Please design the cover that closes the reader end of a door lock's housing from behind and holds the reader board.

Datum is the door's outer face, with heights from the lower screw pair. The board is 1.6 mm thick and its rear face lies 19.4 mm in front of the door. The housing's four bosses, in front of the board, have 1.85 mm pilot holes 5.5 mm deep, at 12.5 mm either side of the centreline and at heights 0 and 61.5 mm. The board has matching 2.5 mm holes.

The housing's opening is 40.4 mm wide at the door and narrows forward by 1.5° a side. It runs up to 82.6 mm, and to 85.6 mm over the middle 32 mm. The door's sheet covers everything above -14.5 mm; cables pass below the cover. Plastics must be V-0. Quantity is 10,000 a year, for 0 to 50 °C indoors.

One set of screws can hold both cover and board if the cover reaches the board. Four pillars do that, 7.4 mm across at the board and ending on its rear face.

Each pillar is hollow, with a 5 mm bore that takes the head of a 2.2 x 8 mm screw. Only 1.5 mm of floor is left under the head. The screw passes floor and board and has 4.9 mm left for the boss. The hollow also keeps the pillar from becoming a thick lump that would sink in moulding.

The plate is 2 mm thick and 40 mm wide, with a 31.2 mm tongue for the higher middle of the opening. It starts 0.2 mm in front of the door, so it never holds the housing off the sheet. The door hides the screws.

I mould it in V-0 glass-filled nylon, PA6-GF30, with a straight pull and draft on plate and pillars.

The part in FreeCAD (millimetres):

```python
"""Back cover. Its four pillars clamp the reader board.

x runs forward from the door's outer face, z up. The lower screw pair,
from which the brief gives heights, is at z = 187.
"""

import math

import FreeCAD as App
import Part
from FreeCAD import Vector

HEIGHT = 274.6
WALL = 2
FINE_DRAFT = 0.5
SIDE_DRAFT = 1.5
CORNER_R = 8
BROW_Z = 263.3
PAD_W = 34.2
SCREW_HOLE = 2.5
RIB, PLAY, BLEND = 1.5, 0.2, 0.6
BOARD_T = 1.6
READER_X = 21
READER_SCREWS = [(y, z) for z in (187, 248.5) for y in (-12.5, 12.5)]
COVER_W, COVER_Z, PILLAR_BORE = 40, 176.5, 5

FORWARD = Vector(1, 0, 0)


def rounded_outline(x, centres, radius):
    """A wire at depth x around four corner centres, anticlockwise from +y +z."""
    arcs = []
    for i, (y, z) in enumerate(centres):
        angles = [math.radians(90 * i + a) for a in (0, 45, 90)]
        arcs.append(
            [
                Vector(x, y + radius * math.cos(a), z + radius * math.sin(a))
                for a in angles
            ]
        )
    edges = []
    for arc, following in zip(arcs, arcs[1:] + arcs[:1]):
        edges.append(Part.Arc(*arc).toShape())
        edges.append(Part.makeLine(arc[2], following[0]))
    return Part.Wire(edges)


def strip(width, z0, z1, radius):
    """An upright plate with rounded corners and drafted sides."""
    y = width / 2 - radius
    low, high = z0 + radius, z1 - radius
    centres = [(y, high), (-y, high), (-y, low), (y, low)]
    inset = WALL * math.tan(math.radians(SIDE_DRAFT))
    back = rounded_outline(PLAY, centres, radius)
    front = rounded_outline(PLAY + WALL, centres, radius - inset)
    return Part.makeLoft([back, front], True, True)


def drafted_pins(diameter, x0, x1):
    """Pins at the reader screws that narrow to the diameter at x1."""
    foot = diameter / 2 + (x1 - x0) * math.tan(math.radians(FINE_DRAFT))
    return [
        Part.makeCone(foot, diameter / 2, x1 - x0, Vector(x0, y, z), FORWARD)
        for y, z in READER_SCREWS
    ]


board = READER_X - BOARD_T
top = BROW_Z + CORNER_R - WALL

cover = strip(COVER_W, COVER_Z, top, 1).fuse(
    strip(PAD_W - 3, top - 3, HEIGHT - WALL - 0.3, 1)
)

# pillars, blended into the plate
cover = cover.fuse(drafted_pins(PILLAR_BORE + 2.4, WALL, board)).removeSplitter()
pillar_feet = App.BoundBox(WALL, -15, 180, 2 * WALL, 15, 255)
cover = cover.makeFillet(
    BLEND, [e for e in cover.Edges if pillar_feet.isInside(e.CenterOfMass)]
)

# bores from the back, with a rib left under the board for the screws
cover = cover.cut(drafted_pins(PILLAR_BORE, 0, board - RIB))
screw_holes = [
    Part.makeCylinder(SCREW_HOLE / 2, RIB, Vector(board - RIB, y, z), FORWARD)
    for y, z in READER_SCREWS
]

result = cover.cut(screw_holes)
Part.show(result)
```
